Six rubber keys on the outside of a blasting robot each free one joint's brake, and nothing that brushes past may press them. They stand in a row at 17 mm pitch, 7 mm across and 7 mm high above a steel cover, each in a thin flexible web of 12 mm, and belong to a silicone sheet 140 × 26 mm and 2 mm thick. The cover has M4 nuts 62 mm each side of the row's middle, through the sheet, which must be pressed down evenly to keep out flying grit; a finger still has to reach every key, and 1,500 robots a year need one each.

Two jobs meet here: standing higher than the keys, and clamping the sheet that seals them. A shallow channel does both.

It is laser-cut from 1.5 mm stainless 304, bent twice and tumbled. Flying grit would soon strip a coating, and this steel needs none.

- **Floor:** 144 mm long with about 29 mm flat between the bends, so it covers the whole 140 × 26 mm sheet. The two M4 screws squeeze the rubber by about 0.3 mm.
- **Key holes:** 13 mm, so the floor never pinches the 12 mm webs and the keys move freely.
- **Walls:** they rise to nearly 18 mm above the cover, over 10 mm higher than the keys. A flat object lands on the walls.
- **Access:** 32.5 mm between the walls lets a finger in. The ends stay open, so grit can be blown out.

The model, in FreeCAD:

```python
"""Button guard. x runs along the row of keys from its middle; z = 0 is the floor's underside, 1.7 mm above the cover."""

import FreeCAD as App
import Part
from FreeCAD import Vector

BUTTONS, GUARD_HOLES = [(17 * (k - 2.5), 0) for k in range(6)], [(-62, 0), (62, 0)]
span = (-72, 72)
t = 1.5
side = 17  # from the middle to the centre line of each upright
height = 16


def bend(shape, z, radius):
    """Rounds the two long edges at height z."""
    edges = [e for e in shape.Edges
             if abs(e.Length - length) < 1e-3 and abs(e.CenterOfMass.z - z) < 1e-3]
    return shape.makeFillet(radius, edges)


length = span[1] - span[0]
outer = side + t / 2
inner = side - t / 2

piece = Part.makeBox(length, 2 * outer, height, Vector(span[0], -outer, 0))
piece = piece.cut(Part.makeBox(length + 2, 2 * inner, height, Vector(span[0] - 1, -inner, t)))
piece = bend(piece, 0, 2 * t)
piece = bend(piece, t, t)

holes = [Part.makeCylinder(d / 2, t + 2, Vector(x, y, -1))
         for points, d in ((BUTTONS, 13), (GUARD_HOLES, 4.5))
         for x, y in points]
result = piece.cut(holes)
Part.show(result)
```
